With this lever a finger unlocks a ladder hinge. It turns on a 6 mm pin between two plates 15.6 mm apart; from the hinge axle, x along the upright, the pin is at (53, 6) and the upright's front face at y = 8 from x = 62 on, 24 mm wide, with another upright in front of it when folded, which leans in by 1.1°: the gap is 16 mm at the axle and 13.7 mm at x = 120. The lever must reach past both faces of a disc, 98 mm across and 10 mm thick on the axle, to a pawl between the plates whose inner end is 39 mm out along a line at 34°, and push it 14 mm outward against a spring that rises from 10 to 40 N. Lifted, it rests on a 2 mm thick claw that turns 0.4 mm off one disc face, at 36 mm radius. The finger force may be 40 N, a rough pull 150 N; 300,000 are made a year.

Reaching past both faces of the disc calls for a fork, and a channel pressed from 2 mm S355 gives one without a joint: its sides simply run on past the pin. They are 15.2 mm apart outside and 11.2 mm inside, which leaves 0.6 mm at each disc face and puts one side in the claw's plane. The toe of the fork lifts the pawl, and its nose meets the claw.

The toe meets the pawl about 27 mm to the side of the pin, so the 14 mm of travel, with a little free play before it, takes 33° of swing. The handle reaches 68 mm from the pin. At the middle of its pad, 54 mm out, 40 N of spring needs about 20 N plus friction.

The handle lies on the upright, with 9.5 mm under the pad's open end for a fingertip. It stands 13.5 mm high, inside the folded gap, but only just: at the pip in the pad, x = 112, the gap is 13.85 mm, which leaves 0.35 mm. A rib 1.5 mm high stiffens the web against rough pulls. Both pin holes are pierced in line after pressing, and the lever is zinc plated.

CAD program (CadQuery, mm):

```python
"""Lever. The sides of the channel run on as the fork that straddles the disc: its toe lifts the pawl, its nose meets the claws.
The origin is on the pin, whose axis is Y; X runs to the pad and Z away from the upright, against the brief's y."""

import math

import cadquery as cq

STILE_D = 58
STILE_T = 24
OFFSET = 37
WALL = 1.5  # of all tubes
FIT, PLAY, GAP = 0.1, 0.2, 0.4  # of loaded pivots and rivets; of other fits; where cut or pressed faces pass each other
TRIM = 0.1  # a trimmed edge that bears on another piece stands back by what the die leaves on it
SHEET = 2.5
STRIP = 2
FACE = STILE_T / 2 - WALL - PLAY
ROOM = FACE - SHEET
SKIRT = 10
PIN_D = 6
LEVER_PIVOT = (53, 6)
LEVER_L, LEVER_W, LEVER_WEB, PAD_X, PAD_W, PAD_R = 68, 2 * ROOM - GAP, 10, (34, 40), 22, 7
RIB_X, RIB_R, RIB_H, PIP_X = (10, 48), 4, 1.5, 59
HEEL_Z = LEVER_PIVOT[1] - OFFSET + STILE_D / 2 + TRIM
HEEL = [(58, LEVER_WEB - STRIP - 0.5, 10), (30, HEEL_Z, 3)]  # lies on the stile and leaves 9.5 for a finger under the open end of the pad
FORK = [(8, HEEL_Z, 3), (5, -7, 5), (-17, -7, 3), (-24, -17.5, 1.5), (-28, -9, 25), (-28.5, -0.5, 1), (-5, 6, 5), (4, 6, 1)]
LEVER_SIDE = [(FORK[-1][0], 2 * LEVER_WEB, 0), (LEVER_L + 1, 2 * LEVER_WEB, 0), (LEVER_L + 1, HEEL[0][1], 0), *HEEL, *FORK]


def outline(corners):
    """A face from corners (x, y, radius)."""
    points = [c[:2] for c in corners]
    face = cq.Sketch().polygon(points + points[:1])
    for x, y, radius in corners:
        if radius:
            face = face.reset().vertices(cq.selectors.NearestToPointSelector((x, y, 0))).fillet(radius)
    return face.reset()


def symmetric(side):
    """A face from its corners on the +Y side."""
    return outline([(x, -y, r) for x, y, r in side] + side[::-1])


def span(start, end, width, radius=0):
    """A rectangle from start to end along X."""
    return symmetric([(start, width / 2, radius), (end, width / 2, radius)])


def lever_form(inset):
    """The untrimmed form of the lever, whose pivot is Y: a ribbed channel that widens to a finger pad."""
    reach = 4 * SKIRT
    plan = symmetric([(-reach, LEVER_W / 2, 5), (PAD_X[0], LEVER_W / 2, 4), (PAD_X[1], PAD_W / 2, 6), (LEVER_L + SKIRT, PAD_W / 2, 5)])
    if inset:
        plan = plan.wires().offset(-inset, mode="i").reset()
    form = (
        cq.Workplane("XY", origin=(0, 0, -reach))
        .placeSketch(plan)
        .extrude(reach + LEVER_WEB - inset)
        .faces(">Z")
        .edges()
        .fillet(2 * STRIP - inset)
    )

    r = RIB_R - inset
    d = r * math.sqrt(0.5)
    rib = (
        cq.Workplane("XY", origin=(0, 0, LEVER_WEB + RIB_H - RIB_R))
        .moveTo(RIB_X[0] - r, 0)
        .threePointArc((RIB_X[0] - d, d), (RIB_X[0], r))
        .lineTo(RIB_X[1], r)
        .threePointArc((RIB_X[1] + d, d), (RIB_X[1] + r, 0))
        .close()
        .moveTo(PIP_X - r, 0)
        .threePointArc((PIP_X, r), (PIP_X + r, 0))
        .close()
        .revolve(360, (0, 0, 0), (1, 0, 0))
    )
    return form.union(rib)


side = (
    cq.Workplane("XZ")
    .placeSketch(outline(LEVER_SIDE).circle((PIN_D + FIT) / 2, mode="s"))
    .extrude(PAD_W, both=True)
)
pad = (
    cq.Workplane("XY")
    .placeSketch(span(-LEVER_L, LEVER_L, PAD_W + STRIP, PAD_R))
    .extrude(LEVER_L, both=True)
)
lever = lever_form(0).cut(lever_form(STRIP)).intersect(side).intersect(pad)

result = lever
```
